Something must keep the battery from rattling in the sealed box of a pool robot.

- The pack weighs 295 g and stands in a cradle. Its flat top is 38 x 56 mm, with rounded edges.
- A flat aluminium plate lies 7.5 mm above it once the box is closed. Heights may be off by several tenths.
- Motor cans stand on both sides, 22 mm from the middle.
- When the robot is set down hard or turned over, the pack pushes up with about 28 N.
- Dry air, up to 50 °C at the pack; the plate gets warmer.
- It must not need a step of its own when the lid goes on.
- One per robot, 100,000 a year.

A gap that varies by tenths calls for something soft, and a foam block is the simplest. It is cut from sheet on a steel-rule die, which costs little and needs no mould.

The block is 10 mm thick and is squeezed to 7.5 as the lid closes, a quarter of its height. It therefore still presses if the gap comes out a few tenths larger.

At 16 × 30 mm it covers less than a quarter of the pack's top. The 28 N then make 28 / 480 = 0.06 MPa, and the foam's grade has to be tested against that. The small size also stays well clear of the motor cans and leaves most of the pack's top in free air, away from the warm plate.

It is stuck to the pack's top before the lid is fitted, so it can't shift then. The corners are rounded by 2 mm.

The model, in OpenSCAD:

```openscad
// Battery pad.

$fn = 96;

PAD = [16, 30, 10];
RADIUS = 2;

// Rectangle with round corners, centred.
module pane(width, height, radius) {
    offset(r = radius)
        square([width - 2 * radius, height - 2 * radius], center = true);
}

module battery_pad() {
    linear_extrude(height = PAD[2])
        pane(PAD[0], PAD[1], RADIUS);
}

battery_pad();
```
